A safety scanner stands at each of two corners of a mobile robot, and needs a seat that also shields it from knocks.

The seat grows from the end of a 5 mm steel frame plate. Take that plate's outer face and end edge as datum. The scanner's centre lies 1.5 mm outboard and 48 mm beyond the end. Its foot is 60 mm square with corners rounded to 8 mm, turned 45°, with four M4 threads on a 44 mm square, and must stand 87 mm above the floor. The beam has to be set level on each robot.

A castor swivels about an axis 98.5 mm inboard and 57 mm short of the end. At this height it sweeps a 78 mm radius. Stay within 60 mm outboard and 100 mm beyond the end. The scanner weighs 0.26 kg, but allow for a 500 N brush against a rack. 600 a year, left and right.

The scanner's weight is nothing; the knock sizes the plate. I cut it flat from 5 mm S235 by laser and weld it to the frame plate's inner face over 32 mm and across its end. At the neck it is about 35 mm wide. A 500 N push, 48 mm out, makes 24 N m in the plate's plane, which is 24 MPa.

Round the scanner the outline is a square turned 45° like the foot, about 4 mm larger on each free side. So a rack meets steel first. Its corners are rounded to 14 mm, and it stands 44 mm outboard.

The inner edge is cut back at a slant, which keeps it about 84 mm from the castor's axis, outside the sweep.

For levelling, four 4.5 mm holes take screws that pull the scanner down, and four M4 threads between them take set screws that push it up. All holes go straight through, so the same plate turned over serves the other side.

The model, in CadQuery:

```python
"""Scanner plate, drawn in its place on the robot's right side.

The origin lies on the floor in the robot's middle: x runs outboard, y toward the end with these two scanners (the picker end; the tray end is the other), z up.
The frame plate's outer face is at x = 408.5, and its end edge at y = 722.
"""

import cadquery as cq

CLEAR = {3: 3.4, 4: 4.5, 5: 5.5, 6: 6.6, 8: 9, 10: 11}  # clearance holes, ISO 273 medium
HALF_WIDTH = 410
HALF_LENGTH = 820
CORNER = 50
SKIN = 1.5
SCAN_H = 63
SCAN_Z = 150  # the beam at the picker end's corners
CORNER_SCANNER = (HALF_WIDTH, HALF_LENGTH - CORNER)  # from here a scanner sees the picker end and a whole flank
CORNER_GAP_Y = 722
WEB_T = 5
RIM_X = (HALF_WIDTH - SKIN - WEB_T, HALF_WIDTH - SKIN)

SCANNER_BRACKET_T = 5
SCANNER_Z = SCAN_Z - SCAN_H
SCANNER_PITCH = 44


def make_scanner_plate():  # it is welded to the frame plate, and stands out round the scanner as a fender
    (x, y), tip, root = CORNER_SCANNER, CORNER_SCANNER[1] - CORNER_GAP_Y, CORNER_GAP_Y - 32
    bottom = SCANNER_Z - SCANNER_BRACKET_T
    plate = (
        cq.Workplane("XY", origin=(0, 0, bottom))
        .polyline([
            (RIM_X[0], root), (RIM_X[0], CORNER_GAP_Y), (x, CORNER_GAP_Y), (x + tip, y), (x, y + tip), (x - tip, y),
            (x - 36, CORNER_GAP_Y), (x - 17, root),
        ])
        .close()
        .extrude(SCANNER_BRACKET_T)
    )
    rounded = [(x + tip, y), (x, y + tip), (x - tip, y), (x - 36, CORNER_GAP_Y)]
    plate = (
        plate.edges("|Z")
        .filter(lambda e: any(abs(e.Center().x - px) + abs(e.Center().y - py) < 1e-3 for px, py in rounded))
        .fillet(14)
    )
    plate = (
        plate.edges("|Z")
        .edges(cq.selectors.NearestToPointSelector((x - 17, root, bottom + SCANNER_BRACKET_T / 2)))
        .fillet(3)
    )

    seat = cq.Workplane(cq.Plane(origin=(x, y, SCANNER_Z), xDir=(1, -1, 0), normal=(0, 0, 1)))
    return (
        plate.copyWorkplane(seat)
        .rarray(SCANNER_PITCH, SCANNER_PITCH, 2, 2)
        .hole(CLEAR[4])
        .copyWorkplane(seat)
        .polarArray(SCANNER_PITCH / 2, 0, 360, 4)  # set screws push against the four that pull, and so level the beam
        .hole(4)
    )


result = make_scanner_plate()
```
